The drone's two front legs splay outward by 9°, so landing pushes them apart. One cross member has to tie them together.

It is held at each end by a plastic clamp on the leg. Where the clamps sit, the leg axes are 397 mm apart. Measured from a leg's axis, the clamp has a round 20 mm socket that opens at 66 mm, and one M4 screw crosses it fore and aft at 54 mm. The leg itself is a 25 mm tube that leans 8° across the socket's inner end, and the member must not touch it.

Loads: a landing on the front legs alone at three times the weight, 2.9 kN in all, and somebody's boot, 800 N in the middle. It stands in wet crops and chemicals. One per aircraft, 2,000 a year. Keep it light.

The boot decides this part. The landing only pulls: 1,450 N × tan 9° = 230 N, and about twice that because the feet stand lower than the clamps. That is still under 6 MPa in the tube below.

The sockets ask for 20 mm round, and a tube is the light way to fill them. Between the clamps 265 mm are free. Taking the ends as simply supported, 800 N bends the middle with 800 × 265 / 4 = 53 N m. A wall of 1.5 mm has a section modulus of 375 mm³, so the stress is 141 MPa. 6061-T6 yields at about 240.

It is standard tube, sawn to 366 mm and anodised. Each end stops about 15.5 mm from the leg's axis, which clears the leaning leg and leaves some 50 mm in the socket. Two 4.5 mm cross holes, 144.5 mm either side of the middle, take the clamp screws. Each is 38.5 mm from the tube's end.

The part in FreeCAD (millimetres):

```python
"""Front brace. The origin is the middle of the tube; x runs along it, and z along the clamp screws, roughly aft."""

import math
import FreeCAD as App
import Part
from FreeCAD import Vector

X = Vector(1, 0, 0)
Z = Vector(0, 0, 1)
BOTH = (1, -1)
CLEAR = {3: 3.4, 4: 4.5, 5: 5.5, 6: 6.6}  # clearance holes, ISO 273 medium
FRAME_Y, FRAME_Z, FRAME_TILT = -20, 594, 12
RAIL_TOP = 35
LEG_X = 168
LEG_Y = 270
LEG_FLANGE = 6
LEG_KNEE = -115
SPLAY = 9
SKID_CORNERS = [(-330, 150), (-286, 25), (-160, 25), (-70, 118), (255, 112), (365, 25), (505, 25), (440, 305)]  # y and z over the floor
BRACE_D = 20
BRACE_WALL = 1.5
BRACE_UP = 70
TEE_SCREWS = [(-19, 0), (24, 17), (24, -17), (54, 0)]

FRAME = App.Placement(Vector(0, FRAME_Y, FRAME_Z), App.Rotation(X, FRAME_TILT))


def skid_corners():
    """The corners of a skid's centre line on the frame's axes; under the knees it splays outward."""
    low = [FRAME.inverse().multVec(Vector(0, y, z)) for y, z in SKID_CORNERS]
    splayed = [Vector(LEG_X + (LEG_KNEE - p.z) * math.tan(math.radians(SPLAY)), p.y, p.z) for p in low]
    top = -RAIL_TOP - LEG_FLANGE
    return [Vector(LEG_X, -LEG_Y, top), Vector(LEG_X, -LEG_Y, LEG_KNEE), *splayed,
            Vector(LEG_X, LEG_Y, LEG_KNEE), Vector(LEG_X, LEG_Y, top)]


def brace_joint(end):
    """Where the front (-1) or rear (1) cross brace meets a leg."""
    corners = skid_corners()
    knee, low = (corners[1], corners[2]) if end < 0 else (corners[-2], corners[-3])
    up = (knee - low).normalize()
    return low + up * BRACE_UP


BRACE_SHORT = 16  # to the end of the brace from the leg's axis, whose 198.5 from the middle is first rounded to 199

end = -1
joint_x = brace_joint(end).x

half = round(joint_x) - BRACE_SHORT
start = Vector(-half, 0, 0)
tube = Part.makeCylinder(BRACE_D / 2, 2 * half, start, X)
tube = tube.cut(Part.makeCylinder(BRACE_D / 2 - BRACE_WALL, 2 * half, start, X))
tube.rotate(Vector(0, 0, 0), X, 90)  # the seam goes to the side, clear of the holes

hole_x = joint_x - TEE_SCREWS[-1][0]
holes = [Part.makeCylinder(CLEAR[4] / 2, BRACE_D + 2, Vector(s * hole_x, 0, BRACE_D / 2 + 1), -Z) for s in BOTH]

result = tube.cut(holes)
Part.show(result)
```
